The cup frame of a glazing robot hangs on a slewing drive. This part joins the two, and it comes off with the frame when the drive is serviced.

Datum is the drive's axis. Its output flange is 245 mm across, with six M12 threads, 20 mm deep, on a 215 mm circle. On the other side lies the frame's crossbeam, a steel tube with an 80 mm high face, centred on the axis and permanently joined to this part. Screws go in from the beam's side, with M12 x 30 socket heads 18 mm across. Two 8 mm vacuum hoses, 10 mm apart, pass through on the axis.

Loads: 600 kg of glass with its centre 182 mm in front of the flange, and 2 kN m of turning torque. 150 a year, for outdoor use.

The glass bends the joint with 600 x 9.81 x 0.182 = 1.07 kN m. Over six screws on a 215 mm circle the worst one gains about 3.3 kN, which is little for an M12. A plain disc is enough: 12.7 mm S355, 250 mm across, laser-cut and welded to the beam.

Where the holes sit matters more. One pair lies on the line square to the beam. The other four screws are then 53.7 mm from the beam's centre line, so their 18 mm heads clear its side by 4.7 mm. Turned by 30 degrees, two screws would lie under the beam. The fillet welds have to stay small at those four heads.

At this thickness an M12 x 30 screw reaches 17 mm into the 20 mm threads. The 40 mm centre hole passes both hoses without touching.

CAD program (OpenSCAD, mm):

```openscad
// Hub plate.

$fn = 192;

T12 = 12.7;
CLEAR_12 = 13.5;  // ISO 273 clearance hole
SLEW_RING = 245;
SLEW_PCD = 215;
HUB_GATE_D = 40;
eps = 0.01;

module bolt_circle(diameter, count, start = 0) {
    for (k = [0 : count - 1])
        rotate([0, 0, start + 360 * k / count])
            translate([diameter / 2, 0, 0])
                children();
}

// Through hole in a plate that stands on z = 0
module hole(diameter, thickness) {
    translate([0, 0, -eps])
        cylinder(d = diameter, h = thickness + 2 * eps);
}

difference() {
    cylinder(r = SLEW_RING / 2 + 2.5, h = T12);
    bolt_circle(SLEW_PCD, 6) hole(CLEAR_12, T12);
    hole(HUB_GATE_D, T12);  // the vacuum hoses pass on the axis
}
```
